This part closes the front of a small air cylinder, guides its rod and stops the outward stroke. All positions are from the body's rear face.

The body offers an 8 mm seat with a step at 12.25 mm; behind the step the bore is 6.6 mm. A retaining ring lies from 15 mm on, in a groove that opens at 14.9 mm and must stay clear. The ring's lugs reach in to 5 mm across. Nothing may pass the body's face at 16 mm.

The rod is 2.95 mm across and greased. It loads the guide with up to 16 N sideways, so the guide should reach far forward. A soft ring on the rod, 4.6 mm across, must stop at 10.05 mm, with up to 30 N behind it at proof pressure. Round it lies a return spring, 5.7 mm outside and 4.84 mm inside, whose front end belongs at 14.35 mm.

No copper alloys, no PTFE. One per cylinder, 8,000 a year.

With bronze and PTFE-lined bushes ruled out, the rod runs directly in hard anodised 6061-T6. Sleeve, rim and guide bore are turned in one chucking, which keeps them concentric.

The rim is 8.02 mm across, a 0.02 mm press fit, and 2.6 mm long. It ends at 14.85 mm, just short of the ring's groove. A tapered lead-in, 0.4 mm long, starts it straight.

A 4.6 mm sleeve reaches back 2.2 mm to stop the soft ring at 10.05 mm, and centres the spring. The spring's front end lies beyond the step, so a pocket 7 mm across is turned 2.1 mm into the rim. The 0.5 mm floor left there carries the stop load at 30/(π x 4.6 x 0.5) = 4.2 MPa in shear.

In front, a 4.3 mm collar passes inside the lugs and takes the guide almost to the body's face. The 3 mm guide bears over 3.2 mm; behind it the bore opens to 3.1 mm and holds grease.

CAD program (CadQuery, mm):

```python
"""Front cover. Origin: in the stop face of the guide sleeve, with the collar toward +Z."""

import cadquery as cq

STROKE = 5
OVERTRAVEL = 0.1  # the stroke may come out long, but never short
TRAVEL = STROKE + OVERTRAVEL  # from buffer to buffer
SMALL_CHAMFER = 0.1
LENGTH = 16
SEAT_D = 8
RING_T = 0.4
RING_MARGIN = 0.6
RING_Y = LENGTH - RING_MARGIN - RING_T
END_WALL = 0.8
PLUG_PROUD = 0.4
BAND_L = 1
PISTON_Y = END_WALL + PLUG_PROUD
SEAL_ROOM = 1.35
HUB_L = BAND_L + SEAL_ROOM
DISC_T = 0.4
PISTON_L = HUB_L + DISC_T
BUFFER_T = 1
BUFFER_Y = PISTON_Y + PISTON_L
COVER_D, RIM_L = SEAT_D + 0.02, 2.6
RIM_LEAD_IN_L, RIM_LEAD_IN_R = 0.4, 0.2
POCKET_D, POCKET_DEPTH = 7, 2.1
SLEEVE_D = 4.6  # centres the spring
COLLAR_D, COLLAR_L = 4.3, 1
GUIDE_D = 3
GREASE_D, GREASE_L = GUIDE_D + 0.1, 2.5  # the sleeve's inner end holds grease and stays clear of the rod
RING_ROOM = 0.15  # between the seated cover and the retaining ring, so that the cover leaves the whole groove open
SEAT_Y = RING_Y - RING_ROOM - RIM_L
COVER_Y = BUFFER_Y + BUFFER_T + TRAVEL
SLEEVE_L = SEAT_Y - COVER_Y

# the rim's front edge stays square, for the retaining ring
rim = (
    cq.Workplane("XZ")
    .polyline([
        (0, SLEEVE_L),
        (COVER_D / 2 - RIM_LEAD_IN_R, SLEEVE_L),
        (COVER_D / 2, SLEEVE_L + RIM_LEAD_IN_L),
        (COVER_D / 2, SLEEVE_L + RIM_L),
        (0, SLEEVE_L + RIM_L),
    ])
    .close()
    .revolve(360, (0, 0, 0), (0, 1, 0))
)
collar = cq.Workplane("XY").workplane(offset=SLEEVE_L).circle(COLLAR_D / 2).extrude(RIM_L + COLLAR_L)

# the spring's pocket
pocket = (
    cq.Workplane("XY")
    .workplane(offset=SLEEVE_L)
    .circle(POCKET_D / 2)
    .circle(SLEEVE_D / 2)
    .extrude(POCKET_DEPTH)
)
grease = cq.Workplane("XY").circle(GREASE_D / 2).extrude(GREASE_L)

cover = (
    cq.Workplane("XY")
    .circle(SLEEVE_D / 2)
    .extrude(SLEEVE_L)
    .union(rim)
    .union(collar)
    .cut(pocket)
    .faces(">Z")
    .workplane()
    .hole(GUIDE_D)
    .cut(grease)
    .faces("<Z or >Z")
    .edges()
    .chamfer(SMALL_CHAMFER)
)

result = cover
```
